In a robot joint, this housing holds the motor and carries the load from the reducer's fixed case to the next link: up to 170 Nm of torque and 200 Nm of tilt. Behind the case's face, the datum, come a 68 mm spigot 3 mm long with a 1 mm O-ring, sixteen M3 screws on a 77 mm circle (3.3 kN each, tips 5.7 mm in), a 25 × 37 × 7 bearing from 8 mm, a 69 mm stator from 16 to 36 mm with 5 mm of winding at each end, and an end shield at 43.5 mm with four M2.5 screws on 73.2 mm; a 99.2 mm sleeve round the outside ends at 7 mm and needs centring. The next link meets it at 16.5 mm with an 80 mm bore, holes for eight 4 mm pins at 43 mm radius (every 45°, but one at 255° instead of 270°, so that it goes on one way only) and a clamp on 15° flanks between radii 46 and 49.5 mm; 120 are needed a year.

One piece of 6061-T6 keeps reducer, bearing, stator and coupling on one axis. It is turned, and the winding pocket is milled.

The M3 screws carry torque by friction: 16 × 3.3 kN × 0.15 × 38.5 mm = 305 Nm, against 170. The ring they enter is 85 mm across; at the O-ring's step, 200 Nm of tilt gives about 7 MPa.

The front winding needs depth that the bearing also wants. A ring-shaped pocket therefore surrounds the bearing's boss, which keeps a 2.5 mm wall, and a 3.5 mm web closes the front.

Behind the coupling face a 79.96 mm pilot, 4.5 mm long, centres the next link's 80 mm bore. Beyond it the can is 79 mm across, so it passes that bore and guides it on. Its 5 mm wall takes the shield's threads. The stator's bore is 0.05 mm over size for adhesive. A narrow 99 mm rim centres the sleeve.

CAD program (CadQuery, mm):

```python
"""Large motor housing. z runs rearward from the joint's output face; the datum, the reducer case's face, is at z = 47.5."""

from math import cos, hypot, radians, sin, tan
import cadquery as cq

NECK, FLANGE_TIP, FLANGE_RISE, FLANK = 9.3, 2.5, 3.5, 15  # each flange is gauged over its flank to 0.01
FLANGE_ROOT = FLANGE_TIP + FLANGE_RISE * tan(radians(FLANK))
PILOT_H = 4.5
PLAY = 0.02
INDEX_IN = 6.5
LIGHT_PRESS = 0.01
WEB_Z = 13.2
BOND, SNUG = 0.025, 0.005  # gap of a bonded seat, and of an H7 seat round the reducer's spigot or a bearing
CORD_GROOVE = 1.35
CORD_DEPTH = 0.75
RIM_T = 2
BEARING_LIP = 1.5
OVERHANG = 1
PITCH = {2.5: 0.45, 3: 0.5}

r = 51  # drum and elbow
length = 64  # drive, from face to face
pilot_r = 40
index_d = 4
index_angles = (0, 45, 90, 135, 180, 225, 255, 315)  # uneven, so that a module goes on one way only
case_r = 42.5
spigot_r = 34
joint_z = 47.5  # the reducer's case and the motor housing meet here, centred by the case's spigot
front_z = 55.5  # the motor's front bearing
bearing_r = 18.5
bearing_w = 7
boss_r = 21  # round each motor bearing
stator_r = 34.5
stack = 20
winding = 5
can_r = 39.5
shield_screw_r = 36.6
housing_screw = (38.5, 16, 40)  # (circle radius, count, length), through the drum's web and the reducer's case

tip_r = r - 1.5
neck_r = tip_r - FLANGE_RISE
index_r = (neck_r + pilot_r) / 2
front_end = front_z + bearing_w
stack_z = front_end + 2 - OVERHANG
stack_end = stack_z + stack
pocket_z = stack_z - winding - 1
can_end = stack_end + winding + 2.5
bearing_seat_r = bearing_r + SNUG


def polar(r, angle):
    return r * cos(radians(angle)), r * sin(radians(angle))


def circle_of(r, count, start=0):
    return [polar(r, start + 360 * k / count) for k in range(count)]


def chamfered(outline):
    """An outline of (r, z) and (r, z, chamfer) corners, as plain points."""
    points = []
    for k, (r, z, *size) in enumerate(outline):
        if not size:
            points.append((r, z))
            continue
        for other in (outline[k - 1], outline[(k + 1) % len(outline)]):
            share = size[0] / hypot(other[0] - r, other[1] - z)
            points.append((r + (other[0] - r) * share, z + (other[1] - z) * share))
    return points


def drill(spots, z, way, *steps):
    """Like holes from the face at height z, in steps of (diameter, depth); way is 1 if they run up from it, -1 if down."""
    holes = cq.Workplane("XY", origin=(0, 0, z))
    for d, depth in steps:
        holes = holes.union(cq.Workplane("XY", origin=(0, 0, z)).pushPoints(spots).circle(d / 2).extrude(way * depth))
    return holes


def tap(spots, z, way, d, depth):
    return drill(spots, z, way, (d, depth), (d - PITCH[d], depth + 3 * PITCH[d]))


seat, groove, bore, lip = spigot_r + SNUG, spigot_r + CORD_GROOVE, stator_r + BOND, bearing_r - 2.5
floor, wall, shoulder = joint_z + CORD_DEPTH, front_z - BEARING_LIP, length - NECK
outline = [
    (lip, wall, 0.3), (seat, wall), (seat, floor, 0.3), (groove, floor), (groove, joint_z),
    (case_r, joint_z, 0.4), (case_r, shoulder - RIM_T),
    (tip_r, shoulder - RIM_T, 0.4), (tip_r, shoulder), (neck_r, shoulder),
    (neck_r, length - FLANGE_ROOT), (tip_r, length - FLANGE_TIP), (tip_r, length, 0.3),
    (pilot_r - PLAY, length), (pilot_r - PLAY, length + PILOT_H),
    (can_r, length + PILOT_H + pilot_r - can_r), (can_r, can_end, 0.3), (bore, can_end, 0.5), (bore, stack_z),
    (stator_r - 1, stack_z), (stator_r - 1, front_end),
    (bearing_seat_r, front_end, 0.4), (bearing_seat_r, front_z), (lip, front_z),
]
body = cq.Workplane("XZ").polyline(chamfered(outline)).close().revolve(360, (0, 0, 0), (0, 1, 0))

# room for the end winding
pocket = (
    cq.Workplane("XY", origin=(0, 0, pocket_z))
    .circle(stator_r - 1)
    .circle(boss_r)
    .extrude(front_end - pocket_z)
)

# From the front: the threads that hold the reducer. From the rear: index pins and end shield.
screw_r, count, screw_l = housing_screw
housing_holes = tap(circle_of(screw_r, count, 180 / count), joint_z, 1, 3, WEB_Z + screw_l + 1 - joint_z)
index_holes = drill(
    [polar(index_r, angle) for angle in index_angles], length, -1,
    (index_d - LIGHT_PRESS, INDEX_IN), (index_d - 0.2, INDEX_IN + 0.6),
)
shield_holes = tap(circle_of(shield_screw_r, 4, 22.5), can_end, -1, 2.5, 7)

result = body.cut(pocket).cut(housing_holes).cut(index_holes).cut(shield_holes)
```
